This is the bearing of a cart caster's 80 mm wheel, running on a fixed steel sleeve of 12 mm diameter and 41 mm length between the fork's legs. It turns with the wheel, whose two sheet steel bosses close over it from both sides. Measured from the middle plane, each boss is 12 mm in radius inside at the middle and narrows to 10.9 mm at 12.8 mm out. There a wall 1.2 mm thick has an 18.1 mm hole with three slots, 2.6 mm wide and reaching 9.8 mm radius. The bearing takes 450 N at up to 4 km/h and 700 N standing. It should run greased, with a little end float between the legs, on damp floors at 0 to 40 °C. Make 200,000 a year.

At 4 km/h the bore slides on the sleeve at only 0.17 m/s, and 450 N over 12 × 40.2 mm is 0.9 MPa. Greased nylon should do for that, so this is one PA6 moulding instead of two ball bearings.

The bore is 12.2 mm, 0.2 mm over the sleeve. It needs draft to leave the mould and is reamed straight afterwards. The length of 40.2 mm leaves 0.8 mm of float between the legs.

Filling the bosses solid would give thick walls that sink and warp. The body is therefore 19.6 mm across at its shoulders, with 12 ribs, 2 mm wide, whose crests follow the bosses' taper and centre the wheel. The shoulders trap the bush between the two boss walls. Three keys at each end fit the slots, so it turns with the wheel and wears on the sleeve, not on the steel discs. The mould parts on the middle plane, with 1° of draft both ways.

The model, in CadQuery:

```python
"""Hub bush."""

from math import hypot, radians, tan
import cadquery as cq

DISC_T = 1.2
HUB_FOOT = 12.6
HUB_H, HUB_TOP = 14, 11.5
BUSH_L, BUSH_BORE, BUSH_END, BUSH_D = 40.2, 12.2, 18, 19.6  # it turns, greased, on the sleeve
KEYS = 3
KEY_W = 2.4
KEY_L = 2
RIBS, RIB_W, RIB_L = 12, 2, 22  # ribs on the bush bear on the walls of the two bosses


def hub_seat(play):
    """The keyed end of the bush, or with play the hole that it sits in."""
    key = (
        cq.Sketch()
        .rect(BUSH_D - BUSH_END + 0.8 + 2 * play, KEY_W + 2 * play)
        .vertices()
        .fillet(0.6)
        .reset()
    )
    return (
        cq.Sketch()
        .circle((BUSH_END + play) / 2)
        .parray((BUSH_END - 1) / 2, 0, 360, KEYS)
        .each(lambda loc: key.moved(loc))
        .reset()
        .clean()
    )


def bush_rib():
    """Its crest follows the inside of the discs' bosses, and its sides have draft."""
    slope = (HUB_FOOT - HUB_TOP) / (HUB_H - DISC_T)
    crest = HUB_FOOT + DISC_T / 2 * (slope - hypot(1, slope))
    cone = (
        cq.Workplane("XZ")
        .polyline([(0, 0), (-crest, 0), (slope * RIB_L - crest, RIB_L), (0, RIB_L)])
        .close()
        .revolve(360, (0, 0, 0), (0, 1, 0))
    )
    return (
        cq.Workplane("XY")
        .moveTo(BUSH_END * 3 / 4, 0)
        .rect(BUSH_END / 2, RIB_W)
        .extrude(RIB_L / 2, taper=1)
        .intersect(cone)
    )


shoulder, seat, draft, rib = HUB_H - DISC_T, BUSH_END / 2, tan(radians(1)), bush_rib()

# one half of the bush, from its middle to its end
bush = (
    cq.Workplane("XZ")
    .polyline([
        (0, 0), (BUSH_D / 2 + shoulder * draft, 0), (BUSH_D / 2, shoulder), (seat, shoulder), (seat, HUB_H),
        (seat - (BUSH_L / 2 - HUB_H) * draft, BUSH_L / 2), (0, BUSH_L / 2),
    ])
    .close()
    .revolve(360, (0, 0, 0), (0, 1, 0))
)
for i in range(RIBS):
    bush = bush.union(rib.rotate((0, 0, 0), (0, 0, 1), i * 360 / RIBS))
bush = bush.union(cq.Workplane("XY", origin=(0, 0, shoulder)).placeSketch(hub_seat(0)).extrude(KEY_L))

bush = bush.mirror("XY", union=True)
result = bush.faces(">Z").workplane(origin=(0, 0, 0)).hole(BUSH_BORE)
```
